On a folding saw stand, the lower end of each main leg carries a removable floor loop. This part makes the joint between them. Datum: the leg's mouth.

- Leg and loop are steel tubes, 32 mm outside and 29 mm bore, in line. The leg's bore is straight for 26 mm inward. The loop's mouth is 3 mm outward from the datum, and its bore is straight to 72 mm.
- The part stays in the leg for good; the loop slides on at assembly.
- An M6 screw that holds the loop passes vertically through the joint at 12 mm, and an M8 foot screw at 37 mm.
- Parked with all the load on one side, the loop bends the joint in the vertical plane: 416 N at 308 mm from the datum. No yield at 1.5 times this.
- Outdoor use. 30,000 a year.

A length of tube that fits both bores does this with no forming: S355, 28.6 mm outside and 1.5 mm thick, 0.2 mm clear all round. It is 86 mm long. The inner 26 mm uses all the straight bore in the leg, and 60 mm stands out to carry the loop.

It is welded round the leg's mouth, and the 3 mm seam leaves room for the bead. The sliding length is masked from paint so that the fit stays. That leaves bare steel, which would rust outdoors and seize the loop, so this length and the loop's bore are coated with water-resistant grease at assembly, before the loop goes on. They are greased afresh whenever the loop has been off. Both ends have a 0.8 mm outside chamfer to lead them in.

The screw holes are 6.6 and 9 mm, through both walls. They cut the top and bottom of the section, where bending is worst. At the M6 hole, 416 N x 299 mm = 124 N m on a net modulus of 568 mm³ gives 219 MPa, or 328 MPa at 1.5 times the load. S355 yields at 355 MPa, so it holds with little to spare. This sum puts the whole moment on the part, which is on the safe side.

The 9 mm hole leaves less, 476 mm³. But the loop bears on the part at the loop's mouth and at the part's end, so the part's share of the bending falls to nothing from 3 to 60 mm. At 37 mm it is 416 N x 306 mm x 23/57 = 51 N m, which gives 107 MPa, or 161 MPa at 1.5 times the load.

The part in FreeCAD (millimetres):

```python
"""Spigot."""

import FreeCAD as App
import Part
from FreeCAD import Vector

INNER_TUBE = 28.6
WALL = 1.5
M8_HOLE = 9
M6_HOLE = 6.6
SPIGOT = (-60, 26)  # from -3 outward it is masked from paint, and greased before the loop goes on
LEAD_IN = 0.8
LOOP_SCREW, FOOT_SCREW = -12, -37

TOE_SCREWS = [(LOOP_SCREW, M6_HOLE), (FOOT_SCREW, M8_HOLE)]

outer = INNER_TUBE / 2
inner = outer - WALL

profile = Part.makePolygon([
    Vector(SPIGOT[0], inner, 0),
    Vector(SPIGOT[1], inner, 0),
    Vector(SPIGOT[1], outer - LEAD_IN, 0),
    Vector(SPIGOT[1] - LEAD_IN, outer, 0),
    Vector(SPIGOT[0] + LEAD_IN, outer, 0),
    Vector(SPIGOT[0], outer - LEAD_IN, 0),
    Vector(SPIGOT[0], inner, 0),
])
part = Part.Face(profile).revolve(Vector(0, 0, 0), Vector(1, 0, 0), 360)

for x, d in TOE_SCREWS:
    part = part.cut(Part.makeCylinder(d / 2, 2 * (outer + 1), Vector(x, 0, -outer - 1)))

result = part
Part.show(result)
```
